A pair of diagonal struts braces the front deck of a spacecraft against its middle deck, and each of their four ends a year needs a fitting that passes the load into the deck. The strut is a 40 × 3 mm tube of weldable aluminium, cut to arrive 28° off the deck's normal with up to 5 kN of push or pull; the deck is a 27 mm sandwich with a soft core, whose M5 screws come through from the far side and stand 6 mm out of the near face. The tube must not trap air in vacuum.

The deck's core is soft, so the load has to spread before it reaches the skin. A plain disc does that: 110 mm across, 8 mm thick, laser cut from 6061-T6 so that the tube can be welded straight to it.

Three M5 threads sit on a 43 mm radius, where screws arriving from behind find them, clear of the weld. Eight millimetres swallows the 6 mm of screw without reaching the other face.

Pull sets the thickness. Along the normal, 5 kN × cos 28° = 4.4 kN, or 1.47 kN a screw. From the tube's edge to the screw is 23 mm, so each third of the disc bends with 34 N m. Over a 42 mm width that is 34,000 / (42 × 8² / 6) = 76 MPa. The 2.3 kN sideways, 8 mm above the deck, raises that to about 90; welded 6061 yields near 110.

A 7 mm hole in the middle lets the tube's air out. Alone it would fail: the foot lies flat on the deck, whose skin has no hole there, and the same goes for the strut's other end. So a groove is milled in the underside, 2 mm wide and 1 mm deep, from the hole to the rim. It runs midway between two screws, where it thins only 1 of the 42 mm that bend at each and adds about 1% to the stress.

The model, in CadQuery:

```python
"""Strut foot."""

import math
import cadquery as cq


def polar(r, angle):
    return r * math.cos(math.radians(angle)), r * math.sin(math.radians(angle))


def ring(r, count, start=0):
    return [polar(r, start + k * 360 / count) for k in range(count)]


FOOT_D, FOOT_T, FOOT_HOLES = 110, 8, ring(43, 3, 90)
GROOVE_W, GROOVE_DEPTH = 2, 1


def strut_foot(d, fixing):
    foot = (
        cq.Workplane("XY")
        .circle(d / 2)
        .extrude(FOOT_T)
    )
    screws = cq.Workplane("XY").pushPoints(fixing).circle(5 / 2).extrude(FOOT_T)
    # vents the tube; the deck covers it at z = 0, so a groove leads on to the rim, midway between two screws
    vent = cq.Workplane("XY").circle(7 / 2).extrude(FOOT_T)
    groove = cq.Workplane("XY").center(0, -d / 2).rect(GROOVE_W, d).extrude(GROOVE_DEPTH)
    return foot.cut(screws).cut(vent).cut(groove)


result = strut_foot(FOOT_D, FOOT_HOLES)
```
